Each leg of the rig needs a lower end that draws out by hand, in steps of 100 up to 300. It slides in a square tube, 90 outside with a 4 mm wall, 655 long. Datum: that tube's mouth, with the leg drawn in.

A 20 mm lock pin crosses both parts from the side, at 40, 140, 240 or 340 inside the mouth. From below, a 12 mm catch pin, 20 off the centreline, sits 570 inside; it runs in a slot and ends the travel at 300. The foot's stem has a round plug of 71.5 and a collar that bears 70 outside the mouth. An M16 bolt crosses the plug from the side, 35 back from the collar. The ankle is 60 beyond the collar.

Loads there: 16 kN along, 8 kN sideways. Mud, scraping, no paint that lasts. 80 a year.

The outer tube is 82 inside, so a standard 80 × 80 × 4 section slides in it with 1 mm a side, loose enough for mud. Its 72 bore also takes the foot's plug, with 0.25 a side. Both tubes are welded, and a seam left standing inside would foul the plug or the slide, so both are ordered with the inner seam removed. Mill tolerance can still bring the bore under 71.5: the plug is tried in each tube before plating, and turned down where it is tight. The same tolerance can close the slide, with 80.8 outside against a bore of 80.3: the bars of both sections are measured before sawing and paired to keep the 1 mm a side, and each tube is slid through its outer tube before plating. S355 section is sawn to 780, drilled, and zinc-plated, since paint would scrape off.

Drawn out fully, 410 still lies inside the outer tube, so the sideways load is held over a long grip. The worst section is at the lock pin's hole, 40 inside the mouth. There it bends at no more than 8 kN × 470 mm / 21,800 mm³ = 172 MPa, with the holes and the round corners taken off.

Four holes of 20.5 at a pitch of 100 match the lock pin's places. The pin presses on two walls: 16,000 / (2 × 20 × 4) = 100 MPa. Both walls are drilled in line in one go, or the pin would jam. The bolt's hole is 17.5. The catch pin's hole is 12, so that a spring pin grips in it.

The part in OpenSCAD (millimetres):

```openscad
// Extension tube. z = 0 is its inner end, and z points to the foot.
//
// With the leg drawn in, the mouth of the outer tube, the shin, is at z = 710.
// The lock pin and the bolt lie along x; the catch pin comes in from -y.
// The constants count places along the leg from 550 inside that mouth.

$fn = 96;

CLEAR_16 = 17.5;  // ISO 273 medium
SHIN = 90;
SHIN_WALL = 4;
EXTENSION = 80;
EXTENSION_FROM = -160;
EXTENSION_TO = 620;
SHIN_HOLE = 20.5;
SHIN_HOLE_LAST = 510;
SHIN_HOLE_PITCH = 100;
SHIN_HOLES = 4;
STEM_BOLT_X = 585;
CATCH_X = -20;
CATCH_Y = -20;
CATCH_PIN = 12;  // a spring pin in the extension runs in a slot under the shin, and keeps it in

module rounded_rectangle(w, h, r) {
    offset(r = r)
        square([w - 2 * r, h - 2 * r], center = true);
}

module tube_section(w, h, wall) {
    difference() {
        rounded_rectangle(w, h, 2 * wall);
        rounded_rectangle(w - 2 * wall, h - 2 * wall, wall);
    }
}

// A round along x, through both walls, at place x along the leg.
module cross_bore(d, x) {
    translate([0, 0, x - EXTENSION_FROM])
        rotate([0, 90, 0])
            cylinder(d = d, h = 2 * SHIN, center = true);
}

difference() {
    linear_extrude(EXTENSION_TO - EXTENSION_FROM)
        tube_section(EXTENSION, EXTENSION, SHIN_WALL);

    cross_bore(CLEAR_16, STEM_BOLT_X);
    for (k = [0 : SHIN_HOLES - 1])
        cross_bore(SHIN_HOLE, SHIN_HOLE_LAST - k * SHIN_HOLE_PITCH);

    translate([CATCH_Y, 0, CATCH_X - EXTENSION_FROM])
        rotate([90, 0, 0])
            cylinder(d = CATCH_PIN, h = 2 * SHIN, center = true);
}
```
